At the fixed end of a vacuum bellows, a flange must seal on a CF63 chamber port through a copper gasket. All depths run from its sealing face: knife tip 0.65 mm deep on 77.2 mm, 20° flank, recess wall 82.5 mm, outside 114.3 mm. The port's eight M8 bolts arrive from the front on a 92.2 mm circle, pull 12.5 kN each and must tighten from the port's side alone. Midway between them, eight M6 studs on 100 mm reach 21 mm past the face and take nuts behind the flange. A neck, 75.9 mm outside and 72 mm inside, must be joined on vacuum-tight with its end at 10 mm, and a 95 mm collar begins at 27 mm. Expect ultra-high vacuum, a 200 °C bake and 300 flanges a year.

Bolts that tighten from one side need threads here, so eight M8 × 1.25 holes go right through the 15 mm thickness, nearly two diameters of thread. Through holes also trap no gas or cleaning fluid. Between them, 6.6 mm holes clear the studs.

The thickness also suits the studs: 6 mm shows behind the flange, and with a 5.2 mm nut this fits the 12 mm before the collar.

I use 316LN, whose higher yield helps the threads and the knife edge. The body and recess are turned from hollow bar, and the neck sits in a 76 mm socket, 5 mm deep. Once it is welded in, the sealing face is turned true, and the holes are then drilled and tapped from the front. Two opposite helium grooves, 0.5 mm deep, run between neighbouring holes and stay above the knife tip.

The model, in FreeCAD:

```python
"""Drilled flange."""

import FreeCAD as App
import Part
from FreeCAD import Vector
from math import cos, radians, sin, sqrt, tan

FLANGE_D = 114.3
FLANGE_T = 15
BORE_D = 72
RECESS_D = 82.5
RECESS_DEPTH = 1.2
KNIFE_D = 77.2
KNIFE_DEPTH = 0.65
KNIFE_FLANK = 20  # degrees, falling outward to the recess wall
KNIFE_BACK = 0.2  # width of the steep inner flank
KNIFE_ROOT_R = 0.2  # where the flank meets the wall: the turning tool's nose
BOLT_CIRCLE = 92.2
BOLTS = 8
BOLT_START = 180 / BOLTS
EDGE = 0.5  # chamfer on turned rims
BREAK = 0.2  # chamfer on the mouths of the holes and the bore
CORNER_R = 0.5  # turned inside corners
LEAK_DEPTH = 0.5  # two opposite 90 degree grooves lead test helium to the gasket
TAP_D = 8
CLEAR_D = 6.6
CLEAR_CIRCLE = 100
FAR_SOCKET = 5
FAR_LEAK_ANGLE = 1.5 * BOLT_START  # between two holes
SOCKET_D = 76  # in the back of the flange
WALL_DEPTH = KNIFE_DEPTH + (RECESS_D - KNIFE_D) / 2 * tan(radians(KNIFE_FLANK))

Z_AXIS = Vector(0, 0, 1)


def cf63_flange(socket, leak_angle):
    """A flange before its bolt pattern: sealing face on z = 0, socket for the neck in its back."""
    floor = FLANGE_T - socket

    # rounded root between the knife's flank and the recess wall
    flank = radians(KNIFE_FLANK)
    corner = radians(90 - KNIFE_FLANK)
    setback = KNIFE_ROOT_R / tan(corner / 2)
    root_centre = Vector(RECESS_D / 2 - KNIFE_ROOT_R, 0, WALL_DEPTH - setback)
    root_flank = Vector(RECESS_D / 2 - setback * cos(flank), 0, WALL_DEPTH - setback * sin(flank))
    root_mid = root_centre + Vector(cos(flank + corner / 2), 0, sin(flank + corner / 2)) * KNIFE_ROOT_R
    root_wall = Vector(RECESS_D / 2, 0, WALL_DEPTH - setback)

    # rounded corner of the socket
    socket_wall = Vector(SOCKET_D / 2, 0, floor + CORNER_R)
    socket_mid = Vector(SOCKET_D / 2 - CORNER_R * (1 - sqrt(0.5)), 0, floor + CORNER_R * (1 - sqrt(0.5)))
    socket_floor = Vector(SOCKET_D / 2 - CORNER_R, 0, floor)

    outside = Part.makePolygon([
        root_wall,
        Vector(RECESS_D / 2, 0, 0),
        Vector(FLANGE_D / 2 - EDGE, 0, 0),
        Vector(FLANGE_D / 2, 0, EDGE),
        Vector(FLANGE_D / 2, 0, FLANGE_T - EDGE),
        Vector(FLANGE_D / 2 - EDGE, 0, FLANGE_T),
        Vector(SOCKET_D / 2, 0, FLANGE_T),
        socket_wall,
    ])
    inside = Part.makePolygon([
        socket_floor,
        Vector(BORE_D / 2, 0, floor),
        Vector(BORE_D / 2, 0, RECESS_DEPTH + BREAK),
        Vector(BORE_D / 2 + BREAK, 0, RECESS_DEPTH),
        Vector(KNIFE_D / 2 - KNIFE_BACK, 0, RECESS_DEPTH),
        Vector(KNIFE_D / 2, 0, KNIFE_DEPTH),
        root_flank,
    ])
    socket_arc = Part.Arc(socket_wall, socket_mid, socket_floor).toShape()
    root_arc = Part.Arc(root_flank, root_mid, root_wall).toShape()
    section = Part.Face(Part.Wire(outside.Edges + [socket_arc] + inside.Edges + [root_arc]))
    body = section.revolve(Vector(0, 0, 0), Z_AXIS, 360)

    # leak grooves, run out past the rim
    groove = Part.Face(Part.makePolygon([
        Vector(-FLANGE_D, LEAK_DEPTH, 0),
        Vector(-FLANGE_D, 0, LEAK_DEPTH),
        Vector(-FLANGE_D, -LEAK_DEPTH, 0),
        Vector(-FLANGE_D, 0, -LEAK_DEPTH),
        Vector(-FLANGE_D, LEAK_DEPTH, 0),
    ])).extrude(Vector(2 * FLANGE_D, 0, 0))
    groove.rotate(Vector(0, 0, 0), Z_AXIS, leak_angle)
    return body.cut(groove)


holes = []
for d, circle, start in ((TAP_D, BOLT_CIRCLE, BOLT_START), (CLEAR_D, CLEAR_CIRCLE, 0)):
    mouth = d / 2 + BREAK
    for i in range(BOLTS):
        angle = radians(start + i * 360 / BOLTS)
        front = Vector(circle / 2 * cos(angle), circle / 2 * sin(angle), 0)
        back = front + Vector(0, 0, FLANGE_T)
        holes.append(Part.makeCylinder(d / 2, FLANGE_T, front))
        # 90 degree countersinks on both faces
        holes.append(Part.makeCone(mouth, 0, mouth, front, Z_AXIS))
        holes.append(Part.makeCone(mouth, 0, mouth, back, -Z_AXIS))

result = cf63_flange(FAR_SOCKET, FAR_LEAK_ANGLE).cut(holes)
Part.show(result)
```
